A driverless truck finds its way by a lidar on top of its sensor head, and the lidar's aim must not change when the head's plastic cover is knocked or warms up. Four supports carry it, 1,200 a year. From the top of the steel head plate, the cover's roof lies between 52 and 55.3 mm up and has a 15 mm hole at each support. The cover should rest softly, on a rubber washer of 14 x 20 mm, 2.5 mm thick, that squeezes to 2 mm. Above the roof comes the lidar's 5 mm aluminium plate, with a 6.6 mm hole for an M6 x 16 screw. Lidar and plate weigh about 1 kg.

To keep the cover out of the lidar's load path, the post goes right through it. A 20 mm body rises 50 mm to a shoulder, where the rubber washer sits and holds the roof at 52. A 14 mm neck carries on to 55.4, so the lidar's plate lands on steel. Over the shoulder, the roof and the free washer would take 5.8, and the neck gives them 5.4: the plate squeezes the washer to 2.1, or to 2 where the roof is 0.1 too thick. So it keeps the cover down against rubber without clamping it hard, and the 15 mm hole leaves 0.5 round the neck for the cover to move.

The post is turned from S235 bar and welded to the head plate. One kilogram on four posts asks nothing of the section; the neck's size comes from the washer, and it leaves 4 mm of wall round an M6 thread. The screw reaches 11 mm in, and the thread is 15 deep. The thread and the neck's end face are masked when the head is powder coated, so that the plate lands on bare steel and not on paint.

The model, in build123d:

```python
"""Lidar post. Its neck passes through the head shell and carries the lidar's plate, metal to metal. The shell rides on a rubber washer on its shoulder."""

import math
from build123d import *

POST_THREAD = 15
SHELL_T = 3.3
TRIM = 0.1  # allowance for a formed shell's trimmed edge and uneven wall
HEAD_ROOM = 52
LIDAR_POST_D = 20
NECK_D = 14
SHELL_WASHER = 2
PITCH = {3: 0.5, 4: 0.7, 5: 0.8, 6: 1, 8: 1.25, 10: 1.5, 16: 2, 40: 1.5}
ADD = Mode.ADD
CUT = Mode.SUBTRACT


def tan(degrees):
    return math.tan(math.radians(degrees))


HERE = Location((0, 0, 0))


def outline(corners):
    """A closed sketch through corners (u, v), or (u, v, radius) where they are rounded."""
    with BuildSketch() as sketch:
        with BuildLine():
            Polyline([c[:2] for c in corners], close=True)
        make_face()
        for u, v, *radius in corners:
            if radius and radius[0]:
                fillet(sketch.vertices().sort_by_distance((u, v, 0))[0], radius[0])
    face = sketch.face()
    return face if face.normal_at().Z > 0 else -face


def turned(profile, places=(HERE,), mode=ADD):
    """Revolves corners (radius, z) about the z of each place."""
    solid = revolve(Plane.XZ * outline(profile), Axis.Z, mode=Mode.PRIVATE)
    add([solid.moved(place) for place in places], mode=mode)


def steps(*rows):
    """The profile of a stepped shaft from rows (diameter, from, to)."""
    return [(0, rows[0][1]), *((d / 2, z) for d, *span in rows for z in span), (0, rows[-1][2])]


def pin(diameter, length, lead=1):
    r = diameter / 2
    return [(0, 0), (r - lead, 0), (r, lead), (r, length - lead), (r - lead, length), (0, length)]


def blind_thread(d, start, end):
    """A tapped hole from z = -start to -end, with the drilled hole and its point beyond."""
    core, floor = (math.ceil((d - PITCH[d]) * 10) / 10) / 2, end + 2 * PITCH[d]
    return [(0, -start), (d / 2, -start), (d / 2, -end), (core, -end), (core, -floor), (0, -floor - core / tan(59))]


LIDAR_POST = pin(LIDAR_POST_D, HEAD_ROOM - SHELL_WASHER, 0.5)[:-1] + steps((NECK_D, HEAD_ROOM - SHELL_WASHER, HEAD_ROOM + SHELL_T + TRIM))[1:]

with BuildPart() as part:
    turned(LIDAR_POST)
    turned(blind_thread(6, 0, POST_THREAD), [Pos(0, 0, LIDAR_POST[-1][1])], CUT)

result = part.part
```
